A trailing squeegee tool must swing 10° and roll 3° each way under its carrier, and this flat link joins the two. From the swing axis, where an 8 mm pin passes through a ball in the carrier, a second 8 mm pin stands 30 mm ahead and runs in the carrier's curved slot; behind the axis the tool offers a flat top with a 32.2 mm hose spigot at 50 mm and M5 threads at 73 mm, ±70 mm to the sides, for hand screws. The carrier's underside lies 1.5 mm above the link and is what should end the roll; the tool is pressed to the wet floor with 28 N at the spigot, and 2,000 are made a year.

All the interfaces lie in one plane, so this is a flat plate, laser-cut from 3.04 mm S235. The two pin holes are reamed to 8.1, and plugged while the plate is powder-coated: 0.07 mm of powder on their walls would leave 7.96 mm, too tight for the 8 mm pins.

Its own edges are the roll stop. With 1.5 mm of gap, a stem 28.6 mm wide on each side of the axis touches the carrier at atan(1.5/28.6) = 3°. No separate stops are needed. The plate is tumbled before powder coating, so that these edges do not cut the carrier's paint.

The floor's push bends the plate about the ball: 28 × 50 = 1,400 N mm on a net width of 49 mm gives 19 MPa.

Ahead of the axis the plate narrows to a tongue for the second pin. Behind, it spreads to 82 mm each side to reach the hand screws, with a 33 mm hole that clears the hose spigot.

The model, in OpenSCAD:

```openscad
// Swing plate. The edges of its stem meet the carrier, and end the roll.
//
// x points to the rear and z up from the floor: the swing axis stands at x = 205, y = 0, and the plate's underside lies at z = 52.

$fn = 96;

SIDES = [-1, 1];                                   // left, right
PLATE = 3.04;
SWING_X = 205;
SWING_STOP_R = 30;
ROLL = 3;
PIN_HOLE = 8.1;
LINK_GAP = 1.5;
TOOL_Z = 52;
LIP_X = 255;
SPIGOT_D = 32;
KNOB = [278, 70];
eps = 0.01;

function unit(v) = v / norm(v);

// The arc that rounds corner p, between its neighbours a and b.
function corner(a, p, b, r) =
    let (
        u = unit(a - p),
        v = unit(b - p),
        half = acos(u * v) / 2,
        centre = p + unit(u + v) * r / sin(half),
        from = p + u * r / tan(half) - centre,
        start = atan2(from[1], from[0]),
        turn = (180 - 2 * half) * sign(u[1] * v[0] - u[0] * v[1]),
        steps = ceil($fn * abs(turn) / 360)
    )
    [for (i = [0:steps]) centre + r * [cos(start + turn * i / steps), sin(start + turn * i / steps)]];

// A flat face through (x, y, corner radius).
module figure(points) {
    n = len(points);
    xy = [for (p = points) [p[0], p[1]]];
    polygon([for (i = [0:n - 1]) each corner(xy[(i + n - 1) % n], xy[i], xy[(i + 1) % n], points[i][2])]);
}

// Holes through the plate.
module bores(points, d) {
    for (p = points)
        translate([p[0], p[1], TOOL_Z - eps])
            cylinder(d = d, h = PLATE + 2 * eps);
}

x = KNOB[0];
y = KNOB[1];
stem = LINK_GAP / tan(ROLL);
right = [
    [SWING_X - SWING_STOP_R - 11, 10, 6],
    [SWING_X - 5, stem, 10],
    [SWING_X + 34, stem, 6],
    [x - 14, y + 12, 8],
    [x + 9, y + 12, 8]
];
left = [for (i = [len(right) - 1:-1:0]) [right[i][0], -right[i][1], right[i][2]]];

difference() {
    translate([0, 0, TOOL_Z])
        linear_extrude(height = PLATE)
            figure(concat(right, left));
    bores([[SWING_X, 0], [SWING_X - SWING_STOP_R, 0]], PIN_HOLE);
    bores([[LIP_X, 0]], SPIGOT_D + 1);
    bores([for (side = SIDES) [x, side * y]], 5.5);
}
```
